When no accessory is fitted, a drone's top connector and its two threaded holes need a cover that a user can pull off with a fingernail and push back many times.

Datum: the middle of the recess floor; x forward, z up.

- The recess is 14 mm long in x and 30 mm wide, with 4 mm corner radii. Its walls open by 1 degree.
- The surrounding roof is 2.0 mm above the floor at the middle, and falls to about 1.3 mm at the recess's ends. The cover should lie flush.
- Two M2 threads, 4 mm deep, open in the floor at y ±11. A USB-C socket between them ends below the floor.
- Behind the recess a nail hollow, 11 mm wide, runs 7 mm further aft at the same depth.
- It must stay on in flight, in dry weather at 0 to 40 °C. 100,000 a year are needed.

It has to grip without a catch and survive being bent, so it is moulded in thermoplastic elastomer.

The body is 0.15 mm smaller than the recess on each side, and drops in easily. Only a bead 0.6 mm high at its foot is oversize, by 0.1 mm a side; squeezed against the walls, it holds the cover. Two pegs of 1.9 mm reach 2 mm into the M2 threads, whose crests are closer together than that, and so add grip and keep dirt out.

The top follows the roof's curve, so nothing stands up into the airflow. At the rear edge a 9 mm wide tab reaches 3 mm over the nail hollow. Its underside is 1 mm above the hollow's floor, which lets a nail get beneath it.

The part in CadQuery (millimetres):

```python
"""Accessory cover. A thin bead is squeezed into the recess, two pegs stand in the M2 threads, and a nail gets under its tab.
Drawn in its place on the drone: the middle of the recess floor is at (22, 0, 107.8)."""

import cadquery as cq

DRAFT = 1.0
CROWN = [(-104, 99.5), (-70, 104), (-30, 107.5), (10, 109.5), (50, 110), (85, 109), (119, 106.5)]  # x, height
CROWN_HALF, CROWN_DROP = 46, 6.5
ACCESSORY, ACCESSORY_SIZE, ACCESSORY_HOLES = (22, 0, 107.8), (14, 30), 22
NAIL_RECESS, COVER_TAB = (7, 11), 3  # length and width behind the accessory cover, and how far its tab reaches over it


def centred(w, h, r):
    return cq.Sketch().rect(w, h).vertices().fillet(r)


def canopy():
    """The crowned back of the top shell."""
    arches = []
    for x, z in CROWN:
        arch = (
            cq.Workplane("YZ", origin=(x, 0, 0))
            .moveTo(CROWN_HALF, z - CROWN_DROP)
            .threePointArc((0, z), (-CROWN_HALF, z - CROWN_DROP))
            .lineTo(-CROWN_HALF, 70)
            .lineTo(CROWN_HALF, 70)
            .close()
        )
        arches.append(arch.val())
    return cq.Workplane(obj=cq.Solid.makeLoft(arches))


def accessory_outline(grow=0):
    return centred(ACCESSORY_SIZE[0] + 2 * grow, ACCESSORY_SIZE[1] + 2 * grow, 4 + grow)


ax, _, az = ACCESSORY
crown = canopy()

cover = (
    cq.Workplane("XY", origin=ACCESSORY)
    .placeSketch(accessory_outline(-0.15))
    .extrude(115 - az, taper=DRAFT)
    .intersect(crown)
)
bead = cq.Workplane("XY", origin=ACCESSORY).placeSketch(accessory_outline(0.1)).extrude(0.6, taper=DRAFT)
tab = (
    cq.Workplane("XY", origin=(ax - ACCESSORY_SIZE[0] / 2, 0, az + 1))
    .placeSketch(centred(2 * COVER_TAB, NAIL_RECESS[1] - 2, 1.5))
    .extrude(115 - az - 1, taper=DRAFT)
    .intersect(crown)
)
pegs = (
    cq.Workplane("XY", origin=(ax, 0, az + 0.3))
    .pushPoints([(0, ACCESSORY_HOLES / 2), (0, -ACCESSORY_HOLES / 2)])
    .circle(1.9 / 2)
    .extrude(-2.3, taper=DRAFT)
)

result = cover.union(bead).union(tab).union(pegs)
```
